A small spring housing on a robot's rods needs a lid that can be unscrewed, and that also holds the yoke through which the unit pulls.

The datum is the housing's mouth.
- Housing: 31 mm outside, with an M24 × 1.5 thread 13 mm deep.
- Inside, the head of a sliding rod rests 14 mm from the mouth. It must be able to come 4 mm nearer before it is stopped. A spring of 11.6 N/mm pushes it that way, and is slack only with the head 21 mm outside the mouth. The rod's other end carries a yoke of its own, screwed on 12 mm clear of the housing's far end.
- Yoke: 2.66 mm sheet, its back 5 mm outside the mouth, held by one M6 × 12 screw on the axis.
- Pull: 407 N at rest, 581 N with the unit drawn out.
- It is undone in service with common tools.
- Splashes and wiping; no paint that could chip over goods.
- 720 a year.

Hexagon bar of 24 mm across flats brings the spanner faces with it, so the blank is only sawn off. Its flats are as wide as the thread, and its corners, 27.7 mm across, stay inside the housing's 31. Stainless 303 threads well and needs no coating.

The hexagon is 5 mm thick, which puts the yoke where it belongs. The shank enters 10 mm and so leaves the rod head exactly its 4 mm; its end face is the stop. Behind the hexagon a 3 mm relief, 21.8 mm across, lets the cap screw down flat on the mouth.

The M6 thread runs right through. The yoke's screw enters 12 − 2.66 = 9.3 mm, over one and a half diameters, which is ample for 581 N. A through thread is also easier to tap and clean than a blind one.

With a spanner alone, the cap comes off safely only while the rod's own yoke is on. That yoke meets the housing after 12 mm, with the rod head still 14 − 12 = 2 mm inside the mouth, so the spring no longer pushes on the cap when its last thread lets go. With that yoke off, the head follows the shank to the mouth, and there the spring still pushes with 21 × 11.6 = 244 N, enough to throw cap and rod at whoever holds the spanner. And once the cap is off, only the yoke's screw holds the rod, against 23 × 11.6 = 267 N; it must not be undone then.

A longer shank would take the rod head's 4 mm, so the service instructions set the order of work; they stand at the head of the program. For the cap alone, the rod's yoke stays on. To take out rod or spring, that yoke comes off first, with the cap still screwed in; then a press or clamp across cap and housing holds the cap down while it is unscrewed, and lets it up by 21 mm until the spring is slack. Putting them back, it presses the cap down to its thread again.

CAD program (CadQuery, mm):

```python
"""Sleeve cap."""

# Service instructions. WARNING: a spring pushes on this cap, with 244 N as its last thread lets go.
# - Cap alone: leave the rod's yoke on, and don't undo that yoke's screw while the cap is off.
# - Rod or spring: take the rod's yoke off first, with the cap screwed in. Hold the cap down with a press or clamp
#   across cap and housing, unscrew it, and let it up by 21 mm until the spring is slack. Press it down again to refit it.

import math

import cadquery as cq

CAP_AF, CAP_HEX_L = 24, 5
CAP_THREAD = 24
CAP_THREAD_L = 10
CAP_RELIEF = (21.8, 3)


def turned(*corners):
    """A solid of revolution about z through (radius, z) corners."""
    return cq.Workplane("XZ").polyline(corners).close().revolve(360, (0, 0, 0), (0, 1, 0))


thread, root, relief = CAP_THREAD / 2, CAP_RELIEF[0] / 2, CAP_RELIEF[1]
cap = (
    cq.Workplane("XY")
    .polygon(6, CAP_AF / math.cos(math.pi / 6))
    .extrude(CAP_HEX_L)
    .union(turned((0, 0), (root, 0), (root, -relief), (thread, -relief), (thread, 1 - CAP_THREAD_L), (thread - 1, -CAP_THREAD_L), (0, -CAP_THREAD_L)))
    .faces(">Z")
    .workplane(origin=(0, 0, CAP_HEX_L))
    .hole(6)
)

result = cap
```
